A pallet stacker stands on two low legs that run under its forks. Each leg is a pair of these bars, and a steered wheel hangs at the far end. Measure along the bar from the bulkhead that it is welded to.

1. Load: 5 kN upward on each bar, at 899 mm, when the truck brakes hard sideways.
2. A block joins the two bars from 0 to 138 mm; beyond it they bend freely. It is 96 mm wide and 40 mm high, flush with the top faces. From 0 to 60 mm a notch keeps it 27 mm off the bar that carries the cylinder.
3. The wheel's head plate lies on the top face from 748 mm outward. The top face is 81 mm above the floor.
4. A gear 168 mm in diameter turns about 899 mm, centred 48 mm inward of the bar's inner face. The bar must clear it.
5. Room: 38 mm wide; at least 20 mm above the floor.
6. On one bar of each leg a lift cylinder stands at 46 mm. Its 10 mm spigot, 10 mm long, is 8.5 mm off the bar's middle, to the left or the right depending on the leg.
7. A cover plate is screwed on from below with M6, at 508 and 648 mm.

We need 800 a year.

Bending just past the joining block sets the section: 5,000 N × (899 − 138) mm = 3.8 kN m. A 35 × 55 flat has a modulus of 17,600 mm³, so it sees 216 MPa. S355 carries that; S235 would be almost at yield.

The bar is 823 long. Its inner corner then lies 90 from the gear's centre, 6 clear of the teeth, and still gives the head plate 75 of length to weld to.

Left and right legs need the cylinder's seat on opposite sides of the middle. I drill both seats, 10.5 wide and 12 deep, in every bar. One part then fits all four places and cannot be mixed up at the welding jig. The holes weaken the bar at 46 mm, where the block's notch leaves the cylinder's bar free on that side. But the bulkhead holds this bar at 0 and the block holds it from 60 mm on, so both bars and the block bend together. With all four holes out, their joint modulus is 42,500 mm³, and 10,000 N × (899 − 46) mm = 8.5 kN m gives about 200 MPa, less than just past the block.

Two M6 threads, 14 deep, take the cover plate. The bar is sawn to length, then drilled and tapped in a jig.

CAD program (CadQuery, mm):

```python
"""Leg bar."""

import cadquery as cq

HALF_WIDTH = 410
SKIRT_T = 6
INSIDE = HALF_WIDTH - SKIRT_T
PLATE = 12
WALL_X = 290                                    # front face of the bulkhead
WALL_BACK = WALL_X + PLATE
LEG_Y, LEG_Z, LEG_BAR, LEG_END = 321, (26, 81), 35, 1125
LEG_GAP = INSIDE - LEG_Y - LEG_BAR              # half the channel between a leg's bars
LEG_BAR_Y = LEG_GAP + LEG_BAR / 2
BELLY_SCREW_X = (810, 950)
RAM_X = 348
RAM_Y = 378
PITCH = {3: 0.5, 4: 0.7, 5: 0.8, 6: 1, 8: 1.25, 10: 1.5, 12: 1.75, 16: 2}


def pm(v):
    return -v, v


def tapped(part, face, d, spots, depth):
    """Blind threads, with the tap drill's hole three pitches deeper."""
    return (
        part.faces(face).workplane(origin=(0, 0, 0))
        .pushPoints(spots).hole(d, depth)
        .faces(face).workplane(origin=(0, 0, 0))
        .pushPoints(spots).hole(round(d - PITCH[d] + 0.01, 1), depth + 3 * PITCH[d])
    )


def make_leg_bar():
    """One bar serves all four places, so it has a cylinder seat on either side."""
    height = LEG_Z[1] - LEG_Z[0]
    bar = (
        cq.Workplane("XY")
        .box(LEG_END - WALL_BACK, LEG_BAR, height, centered=(False, True, False))
        .faces(">Z").workplane(origin=(0, 0, 0))
        .pushPoints([(RAM_X - WALL_BACK, y) for y in pm(LEG_Y + LEG_BAR_Y - RAM_Y)])
        .hole(10.5, 12)
    )
    return tapped(bar, "<Z", 6, [(x - WALL_BACK, 0) for x in BELLY_SCREW_X], 14)


result = make_leg_bar()
```
